- Pressure tube and backbone of a double-acting air cylinder. A piston with rubber lip rings, 63.7 mm across when free, runs in its 63 H9 bore.
- The two end caps' shoulders stand 204 mm apart. Their 62.9 mm spigots enter 10 mm at each end, with an O-ring between 4 and 6.7 mm in.
- Four M8 screws per cap, on a 56.5 mm square, reach 17.8 mm into each end and pull 6.2 kN each.
- Magnetic switches with feet for a T-slot 5.3 mm at the mouth, 6.5 mm inside and 5.2 mm deep must sit anywhere along it, on at least two sides.
- A glued label, 33 mm along the tube and 31 mm across, needs a flat panel on a side without switches.
- Inside pressure peaks at 16 bar. Ambient -20 to +80 °C, no added oil.
- Cross-section within 85 x 85 mm. 10,000 a year.

Switch slots, screw passages and bore all run the full length, so one extruded section can hold them. I buy 6063-T6 cylinder profile already drawn, honed and anodised, saw it to 204 mm and machine only the ends.

The section is 75 mm square, with two T-slots on each of three sides. The wall behind a slot's corner is 3.2 mm, and 16 bar makes about 1.6 x 31.5 / 3.2 = 16 MPa there.

The corner passages are extruded at 6 mm and drilled to 6.8 mm at the ends, so that the drill places the thread true to the bore. The M8 thread runs 21 mm deep, past the screw's 17.8 mm.

Each end of the bore opens at 30 degrees over 1.5 mm, to 64.8 mm. That is wider than the free lip rings, so they go in without being cut.

The part in CadQuery (millimetres):

```python
"""Barrel."""

from math import radians, sqrt, tan
import cadquery as cq

BORE, STROKE = 63, 150
SIDE = 75  # width of the section
SCREW_PITCH = 56.5  # side of the screws' square
LENGTH = 121 + STROKE  # between the end caps' outer mounting faces
HALF, CORNER = SIDE / 2, SCREW_PITCH / 2
CORNER_R = HALF - CORNER
CAP_L = 33.5
COUNTERSINK = 0.3
SLOT_SIDES = (0, 90, 270)  # far side, top and underside
SLOT_AT = 15.7
PAD_HALF = 26.6
SCREW_D = 8
SCREW_DRILL = 6.8
BARREL_L = LENGTH - 2 * CAP_L
SLOT_MOUTH, SLOT_LIP = 5.3, 1.4
SLOT_W, SLOT_DEPTH = 6.5, 5.2  # the usual T-slot for cylinder switches
RIB_END, NOTCH_FLOOR = 21.5, 35.8
PANEL_HALF, GROOVE_FLOOR = 21.3, 35.3
HONED_D = BORE + 0.04  # cylinder profile as it is sold: drawn and honed to 63 H9, anodised, Ra 0.4
SCREW_PORT_D, BARREL_HOLE_L, BARREL_THREAD_L = 6, 25, 21  # extruded small, then drilled true to the bore
BORE_LEAD_L, BORE_LEAD_ANGLE = 1.5, 30  # lead-in for the seals


def slope(degrees):
    return tan(radians(degrees))


def under_lip(edge):
    c = edge.Center()
    return abs(max(abs(c.y), abs(c.z)) - HALF + SLOT_LIP) < 0.01


def sharp(edge):
    """False where a flat side runs smoothly into a round corner."""
    c = edge.Center()
    return abs(min(abs(c.y), abs(c.z)) - CORNER) > 0.01


NOTCH_END = CORNER - sqrt(CORNER_R**2 - (NOTCH_FLOOR - CORNER)**2)  # where the notch's floor meets the round corner
ROUND = CORNER + CORNER_R / sqrt(2)  # middle of the round corner

barrel = (
    cq.Workplane("YZ")
    .moveTo(-HALF, -CORNER)
    .threePointArc((-ROUND, -ROUND), (-NOTCH_END, -NOTCH_FLOOR))
    .lineTo(-RIB_END, -NOTCH_FLOOR)
    .lineTo(-RIB_END, -HALF)
    .lineTo(RIB_END, -HALF)
    .lineTo(RIB_END, -NOTCH_FLOOR)
    .lineTo(NOTCH_END, -NOTCH_FLOOR)
    .threePointArc((ROUND, -ROUND), (NOTCH_FLOOR, -NOTCH_END))
    .lineTo(NOTCH_FLOOR, -RIB_END)
    .lineTo(HALF, -RIB_END)
    .lineTo(HALF, RIB_END)
    .lineTo(NOTCH_FLOOR, RIB_END)
    .lineTo(NOTCH_FLOOR, NOTCH_END)
    .threePointArc((ROUND, ROUND), (NOTCH_END, NOTCH_FLOOR))
    .lineTo(RIB_END, NOTCH_FLOOR)
    .lineTo(RIB_END, HALF)
    .lineTo(-RIB_END, HALF)
    .lineTo(-RIB_END, NOTCH_FLOOR)
    .lineTo(-NOTCH_END, NOTCH_FLOOR)
    .threePointArc((-ROUND, ROUND), (-HALF, CORNER))
    .close()
    .extrude(BARREL_L)
)

# sensor slots
slots = (
    cq.Workplane("YZ")
    .pushPoints([(HALF - (SLOT_DEPTH + SLOT_LIP) / 2, y) for y in (SLOT_AT, -SLOT_AT)])
    .rect(SLOT_DEPTH - SLOT_LIP, SLOT_W)
    .extrude(BARREL_L)
    .pushPoints([(HALF - SLOT_DEPTH / 2, y) for y in (SLOT_AT, -SLOT_AT)])
    .rect(SLOT_DEPTH, SLOT_MOUTH)
    .extrude(BARREL_L)
)
for turn in SLOT_SIDES:
    barrel = barrel.cut(slots.rotate((0, 0, 0), (1, 0, 0), turn))

# grooves beside the label's panel
for s in (1, -1):
    groove = [(-HALF, s * PANEL_HALF), (-GROOVE_FLOOR, s * (PAD_HALF - 2)), (-GROOVE_FLOOR, s * (PAD_HALF - 0.8)), (-HALF, s * PAD_HALF)]
    barrel = barrel.cut(cq.Workplane("YZ").polyline(groove).close().extrude(BARREL_L))

barrel = barrel.edges("|X").filter(lambda e: sharp(e) and not under_lip(e)).fillet(0.5)
barrel = barrel.edges("|X").filter(under_lip).fillet(0.25)

# bore, with a lead-in at each end
lead_r = HONED_D / 2 + BORE_LEAD_L * slope(BORE_LEAD_ANGLE)
bore = (
    cq.Workplane("XY")
    .polyline([
        (0, 0),
        (0, lead_r),
        (BORE_LEAD_L, HONED_D / 2),
        (BARREL_L - BORE_LEAD_L, HONED_D / 2),
        (BARREL_L, lead_r),
        (BARREL_L, 0),
    ])
    .close()
    .revolve(360, (0, 0), (1, 0))
)
ports = cq.Workplane("YZ").rarray(SCREW_PITCH, SCREW_PITCH, 2, 2).circle(SCREW_PORT_D / 2).extrude(BARREL_L)
barrel = barrel.cut(bore).cut(ports)

for end in ("<X", ">X"):
    barrel = (
        barrel.faces(end)
        .workplane(origin=(0, 0, 0))
        .rarray(SCREW_PITCH, SCREW_PITCH, 2, 2)
        .cskHole(SCREW_D, SCREW_D + 2 * COUNTERSINK, 90, BARREL_THREAD_L)
        .rarray(SCREW_PITCH, SCREW_PITCH, 2, 2)
        .hole(SCREW_DRILL, BARREL_HOLE_L)
    )

result = barrel
```
